Background: the help that a prosthetic knee gives in straightening is set by moving the foot of a coil spring. This part is that foot, and it also keeps the cylinder's air in.
- It slides in an aluminium bore of 18.5 mm, over 5.4 mm of travel.
- The spring stands on it: 17.8 mm outside, 14.2 inside, 14 coils in 67 mm.
- From below, the flat end of an M12 set screw pushes it up. The screw turns; the spring should not.
- Air above it reaches 12 bar and must not leak past.
- Total load: 120 N from the spring and 322 N from the air.
- It is greased and moved only when the knee is set.
- Needed: 1,000 a year.

Acetal slides on the turning screw and does not score an aluminium bore, so it suits a part that must move after months of standing still. The load is easy for it: 442 N on the screw's flat point, 8.5 mm across or about 57 mm², is 7.8 MPa. It is turned from bar.

The disc is 18.35 mm across, 0.15 less than the bore, and 3.6 mm thick. That leaves 0.8 mm on each side of a 2 mm groove for a 16 × 1.5 O-ring, which the bore squeezes by about 17%.

A pin 13.6 mm across and 10 mm long stands inside the spring, with 0.3 mm a side. The coils are 4.8 mm apart, so it holds the lowest two and keeps the spring upright. Its end is chamfered by 1.5 mm, so the spring drops over it without catching.

The model, in CadQuery:

```python
"""Spring seat."""

import cadquery as cq

SPRING_BORE = 18.5
PERCH_D, PERCH_T, PERCH_PIN_D, PERCH_PIN_L, PERCH_LEAD, PERCH_SEAL, PERCH_GROOVE = SPRING_BORE - 0.15, 3.6, 13.6, 10, 1.5, (16, 1.5), 2


def groove(root, z, width):
    return cq.Workplane("XY").workplane(offset=z - width / 2).circle(root).circle(root / 2).extrude(width)


seat = (
    cq.Workplane("XY")
    .circle(PERCH_D / 2)
    .extrude(PERCH_T)
    .faces(">Z")
    .workplane()
    .circle(PERCH_PIN_D / 2)
    .extrude(PERCH_PIN_L)
    .faces(">Z")
    .edges()
    .chamfer(PERCH_LEAD)
    .cut(groove(PERCH_SEAL[0], PERCH_T / 2, PERCH_GROOVE))
)

result = seat
```
